- Guides a robot's supply cord out through the wall of its hollow grip, and keeps the wall's edge off the cord.
- Cord: round, 5 mm, rubber jacket. It swings and bends as the robot moves over a window.
- Wall: flat, 2 mm thick, with a plain round hole of 8.4 mm square to it. Datum is the wall's outer face.
- Behind the wall, two screw posts leave 12.8 mm across.
- A separate anchor inside takes any pull on the cord, so this piece only sees side loads.
- It has to go in from outside by hand, without tools, and stay in.
- Rain, splashes and detergent.
- 30,000 a year.

The piece must be soft enough to push through a hole smaller than itself, and kind to a moving cord. TPE does both and can be injection moulded. The mould needs no side cores, because the soft barb strips out of its cavity.

A groove 2 mm wide and 8.4 mm across fills the hole and grips the wall. Outside, a rim of 11.5 mm, 2 mm high, covers the hole's edge by 1.55 mm all round. Inside, a barb of 10 mm holds it with 0.8 mm a side and passes between the posts. The barb tapers to 9 mm at its end. That is still 0.6 mm more than the hole, so it doesn't start by itself: before the cord is threaded, pinch the barb, tuck one side in and press the rest home with a thumb.

The bore is 5 mm, the cord's own size. That sheds splashes but doesn't seal, because nothing squeezes the cord: one that is 0.2 mm thin leaves 0.1 mm all round. Its outer mouth is rounded by 0.4 mm where the cord bends, and the rim's outer edge by 0.8 mm.

The part in build123d (millimetres):

```python
"""Grommet. Its groove takes the grip's wall, whose outer face is at z = 0; z is the cord's way out."""

from build123d import *

CORD_D = 5
GROMMET_D = 11.5
GROMMET_NECK = 8.4


def outline(*corners):
    """A polygon through corners (x, y) or (x, y, radius)."""
    face = Face(Wire.make_polygon([c[:2] for c in corners]))
    for x, y, r in (c for c in corners if len(c) > 2 and c[2]):
        face = face.fillet_2d(r, [face.vertices().sort_by_distance((x, y, 0))[0]])
    return face


def turned(face):
    """A half section (r, z), revolved about z."""
    return Solid.revolve(Plane.XZ * face, 360, Axis.Z)


bore, neck, rim = CORD_D / 2, GROMMET_NECK / 2, GROMMET_D / 2
with BuildPart() as grommet:
    add(turned(outline((bore, -3.4), (neck + 0.3, -3.4), (neck + 0.8, -2.5), (neck + 0.8, -2), (neck, -2), (neck, 0), (rim, 0), (rim, 2, 0.8), (bore, 2, 0.4))))

result = grommet.part
```
